Ahead of a scouting vehicle's nose stands a mast with a camera and an electronics box, about 2.5 kg in all. This part carries the mast. At its rear it meets an upright aluminium flange plate, 116 mm wide and 78 high. The cable leaves through the plate's middle, by a 34 mm hole and then a 19 mm bush in the frame behind it. The mast is aluminium tube, 60 mm across the vehicle and 40 fore and aft, and leans 7 degrees forward; its middle line meets the boom's level middle line 318 mm ahead of the flange. A 5 mm cable must run from the mast to the flange, protected from stones and branches. The mast is 282 mm long, and somebody may lean on its top with 500 N from any side. Three are made a year, for use in rain, snow and spray.

Carrying a mast and hiding a cable both call for a tube. I take 6061-T6 in the mast's own section, 60 x 40 mm with a 2 mm wall, so that the two ends match and can be welded all round. The 60 mm side lies across the vehicle.

The front end is cut at 41.5 degrees, half of the 83 by which the tubes turn upward there. The tube is therefore about 35 mm shorter on top than below, and 318 mm along its middle. The rear end is square. Both are plain saw cuts.

The mast's top is 450 mm from the flange in a straight line, so leaning on it gives at worst 500 N x 450 mm = 225 N m there. On 4,900 mm³ that is 46 MPa. Welding softens this alloy to a yield of roughly 110 MPa, so the joint keeps a good margin. Being closed, the tube also resists the twist from a branch that pushes the mast sideways.

The laden vehicle stands 3.5 degrees nose up, so rain that seeps in under the camera, and condensation, gather at the flange. Without a drain they would stand up to 8.5 mm deep there, below the bush. A 5 mm hole through the middle of the tube's underside, 10 mm ahead of the flange and clear of the weld, lets them out; only about 0.5 mm of water stays. The hole raises the bending stress there to about 49 MPa, still well below 110. At its very edge the stress peaks at almost three times that, so the hardest lean may make the metal yield a little there; under so rare a load this ductile alloy bears that.

The part in CadQuery (millimetres):

```python
"""Boom. From its flange forward; x points up."""

import math
import cadquery as cq

RAIL_NOSE = -150
NOSE_PLATE = (116, 78, 8)
BOOM = (40, 60, 2, 4)
BOOM_Y = -484
MAST_LEAN = 7
BOOM_FLANGE_T = 8
DRAIN_D, DRAIN_AT = 5, 10  # water leaves through the underside, just ahead of the flange's weld
BOOM_L = RAIL_NOSE - NOSE_PLATE[2] - BOOM_FLANGE_T - BOOM_Y


def tube(w, h, wall, corner, length):
    """Rectangular tube w x h."""
    outer = cq.Workplane("XY").rect(w, h).extrude(length).edges("|Z").fillet(corner)
    inner = (
        cq.Workplane("XY")
        .rect(w - 2 * wall, h - 2 * wall)
        .extrude(length)
        .edges("|Z")
        .fillet(corner - wall)
    )
    return outer.cut(inner)


BOOM_MITRE = (90 - MAST_LEAN) / 2
reach = BOOM[0]
rise = reach * math.tan(math.radians(BOOM_MITRE))

mitre = (
    cq.Workplane("XZ")
    .polyline(
        [
            (-reach, BOOM_L + rise),
            (reach, BOOM_L - rise),
            (reach, BOOM_L + 2 * reach),
            (-reach, BOOM_L + 2 * reach),
        ]
    )
    .close()
    .extrude(BOOM[1], both=True)
)
drain = (
    cq.Workplane("YZ", origin=(-BOOM[0] / 2, 0, DRAIN_AT))
    .circle(DRAIN_D / 2)
    .extrude(2 * BOOM[2], both=True)
)

result = tube(*BOOM, BOOM_L + reach).cut(mitre).cut(drain)
```
